- One half of the front holder that grips a cordless drill on a robot arm.
- Datum: the drill's axis.
- Drill: smooth collar 50 mm in diameter and 27 mm long, which mustn't be marked.
- Carrier: a flat aluminium bar, 20 × 5 mm, parallel to the axis. Its near face is 42 mm away, and it has two M4 threads 10 mm apart across its width.
- Opposite half: meets this one across the drill's diameter, with two M5 screws 39 mm each side of the axis and a 1 mm gap for tightening.
- Load: the drill's 40 N m stall torque is shared with a second holder 116 mm behind; allow 20 N m here.
- Dry hall with drilling dust. Two a year.

Two pieces a year, shaped to one drill, suit a filament print. In PETG it is printed standing, so the beads run round the drill and the clamping pull runs along them and not across the layers.

The half ring is 20 mm long, which fits the 27 mm collar. Its bore is 53.4 mm, room for a 2 mm rubber liner squeezed by 0.3 mm; the liner protects the collar and adds grip. Ears 8 mm thick take the M5 screws.

On top, a block holds the bar in a slot with 0.3 mm of play at each side. Two M4 screws through its 7 mm roof draw the bar up against it, so the play ends underneath.

The torque is held by friction alone: 20 N m at 25 mm radius asks 800 N round the collar. That grip is still to be tested, also after the plastic has crept.

CAD program (CadQuery, mm):

```python
"""Front clamp."""

import cadquery as cq

CLEAR = {2.5: 2.9, 3: 3.4, 4: 4.5, 5: 5.5, 6: 6.6, 8: 9, 10: 11}
CUT_PLAY = 0.3
FRONT_CLAMP_R = 25
CLAMP_W, CLAMP_WALL, CLAMP_EAR, CLAMP_SLIT = 20, 8, 8, 1
CLAMP_LINER_T = 2
CLAMP_SQUEEZE = 0.3
SPINE_Y = 42
SPINE_W = 20
SPINE_T = 5
SADDLE_TOP = 54


def block(x0, x1, y0, y1, width):
    """A block centred on z = 0."""
    return (
        cq.Workplane("XY")
        .box(x1 - x0, y1 - y0, width, centered=(False, False, True))
        .translate((x0, y0, 0))
    )


def holes(points, d, y0, y1):
    """Cutters along y; the points are (z, x)."""
    return (
        cq.Workplane("ZX", origin=(0, y0, 0))
        .pushPoints(points)
        .circle(d / 2)
        .extrude(y1 - y0)
    )


SPINE_SCREWS = [(0, -5), (0, 5)]
CLAMP_SCREWS = [(0, s * (FRONT_CLAMP_R + CLAMP_WALL + 6)) for s in (-1, 1)]

reach = FRONT_CLAMP_R + CLAMP_WALL + 14

# Half ring with ears
ears = block(-reach, reach, 0, CLAMP_SLIT / 2 + CLAMP_EAR, CLAMP_W).edges("|Y").fillet(7)
part = (
    cq.Workplane("XY")
    .circle(FRONT_CLAMP_R + CLAMP_WALL)
    .extrude(CLAMP_W / 2, both=True)
    .union(ears)
    .cut(block(-reach - 1, reach + 1, -reach, CLAMP_SLIT / 2, 2 * CLAMP_W))
)

# The block that the spine bar runs through
saddle = block(-19, 19, SPINE_Y - 10, SADDLE_TOP, CLAMP_W).edges("|Z").fillet(4)
spine_slot = block(
    -SPINE_W / 2 - CUT_PLAY,
    SPINE_W / 2 + CUT_PLAY,
    SPINE_Y - 2 * CUT_PLAY,
    SPINE_Y + SPINE_T,
    2 * CLAMP_W,
)
part = (
    part.union(block(-16, 16, FRONT_CLAMP_R - 4, SPINE_Y - 4, CLAMP_W))
    .union(saddle)
    .cut(spine_slot)
    .cut(holes(SPINE_SCREWS, CLEAR[4], SPINE_Y, SADDLE_TOP))
)

# Bore and clamp screws
bore = (
    cq.Workplane("XY")
    .circle(FRONT_CLAMP_R + CLAMP_LINER_T - CLAMP_SQUEEZE)
    .extrude(CLAMP_W, both=True)
)
result = part.cut(bore).cut(holes(CLAMP_SCREWS, CLEAR[5], 0, CLAMP_EAR + 1))
```
